This part joins a motor's rotor to the input of a hollow reducer in a cutting head, and carries the encoder disc. It runs at up to 3,000 rpm with 2.4 N m, in a dry, closed housing.

Take heights from the reducer's input face. That end is Ø58 outside with a Ø46 bore, and has six M3 threads, 4.5 mm deep, on a 52 mm circle. The rotor ring has a Ø62 bore, is 19 mm long and must start at 7.5 mm. The encoder disc sits at 39.5 mm and centres itself over a Ø62 diameter with a 3 mm skirt. A fixed liner passes through the middle: Ø44 up to 9.5 mm, and Ø53 above that. Nothing may touch it. The stator's windings leave Ø77 free outside. We build 40 heads a year.

Rotor, disc and reducer must share one axis, so this is a turned 6061 cup with its seats cut in one chucking. A 3 mm skirt, bored Ø58.03, fits over the reducer's input end and centres it.

The floor is 4.5 mm thick with a Ø46 bore, 1 mm clear of the liner all round. Six M3 screws go through it. Their heads end at 7.5 mm, below the place where the liner widens.

Above the floor the bore is Ø58. That clears the screw heads by 0.25 mm and the wide part of the liner by 2.5 mm. The rotor is bonded on a Ø61.97 seat against a Ø67 shoulder at 7.5 mm, and the disc sits on the rim at 39.5 mm. This leaves a 2 mm wall. It is enough: 2.4 N m gives 2,400 / (2π × 30² × 2) ≈ 0.2 MPa of shear.

The part in FreeCAD (millimetres):

```python
"""C rotor shaft."""

import math
import FreeCAD as App
import Part
from FreeCAD import Vector

FIT = 0.03  # off a pilot or a bonded shaft
EDGE = 0.5  # lead-in chamfer
CLEAR = {3: 3.4, 4: 4.5, 5: 5.5, 6: 6.6, 8: 9}
C_GEAR = dict(ratio=50, flange=114, thick=9, pcd=106, screw=4, body=98, depth=27.5, out_z=21, length=55.5,
              bore=46, shaft=50, out_d=82, out_pcd=64, in_d=58, in_pcd=52, in_end=33.5, spline=81.3, roller=5, rollers=44, bearing=65)
INPUT_SCREWS = 6
C_MOTOR = dict(d=100, stack=15, ends=6, gap_d=75, bore=62, rim=2.5, slots=24, poles=28)
MAGNET_OVER = 2
C_SCALE = dict(bore=58, d=86, chip_r=38.7, pairs=64, spacer=8)  # nonius encoder discs, with poles 2 wide
SCALE_T = 2.4
SCALE_GAP = 1.6
BRACKET_Z = 412
BRACKET_T = 34
RECESS_DEEP = 3
C_SEAT_Z = BRACKET_Z + RECESS_DEEP
DECK_Z = BRACKET_Z + BRACKET_T
CARRIER_H = 38
C_STACK_Z = 458
C_INPUT_Z = C_SEAT_Z + C_GEAR["in_end"]
CARRIER_TOP_Z = DECK_Z + CARRIER_H
C_BOARD_Z = CARRIER_TOP_Z + C_SCALE["spacer"]
C_ROTOR_BORE, ROTOR_FLOOR, ROTOR_PILOT = 58, 4.5, 3


def polar(r, angle):
    return r * math.cos(math.radians(angle)), r * math.sin(math.radians(angle))


def circle_of(r, count, start=0):
    return [polar(r, start + 360 * k / count) for k in range(count)]


def corners(profile):
    """The (radius, height) points of a turned section, with its chamfers cut."""
    points = [Vector(p[0] / 2, 0, p[1]) for p in profile]
    out = []
    for k, (point, given) in enumerate(zip(points, profile)):
        if len(given) == 2:
            out.append(point)
        else:
            for other in (points[k - 1], points[(k + 1) % len(points)]):
                direction = other - point
                direction.normalize()
                out.append(point + direction * given[2])
    return out


def section(profile):
    points = corners(profile)
    return Part.Face(Part.makePolygon(points + [points[0]]))


def rotor_shaft(gear, motor, bore, rotor_up, top):
    """A cup on the reducer's input end; the rotor sits on its shoulder, the encoder's disc on its rim."""
    seat, shoulder = motor["bore"] - FIT, motor["bore"] + 5
    return [
        (gear["bore"], 0), (gear["in_d"] + FIT, 0), (gear["in_d"] + FIT, -ROTOR_PILOT, EDGE), (shoulder, -ROTOR_PILOT, EDGE),
        (shoulder, rotor_up), (seat, rotor_up), (seat, top, EDGE), (bore, top, 0.3), (bore, ROTOR_FLOOR), (gear["bore"], ROTOR_FLOOR)]


C_SCALE_Z = C_BOARD_Z - SCALE_GAP - SCALE_T
C_ROTOR_SHAFT = rotor_shaft(C_GEAR, C_MOTOR, C_ROTOR_BORE, C_STACK_Z - MAGNET_OVER - C_INPUT_Z, C_SCALE_Z - C_INPUT_Z)
C_INPUT_HOLES = circle_of(C_GEAR["in_pcd"] / 2, INPUT_SCREWS)

shaft = section(C_ROTOR_SHAFT).revolve(Vector(0, 0, 0), Vector(0, 0, 1), 360)
holes = [Part.makeCylinder(CLEAR[3] / 2, ROTOR_FLOOR, Vector(x, y, 0)) for x, y in C_INPUT_HOLES]

result = shaft.cut(holes)
Part.show(result)
```
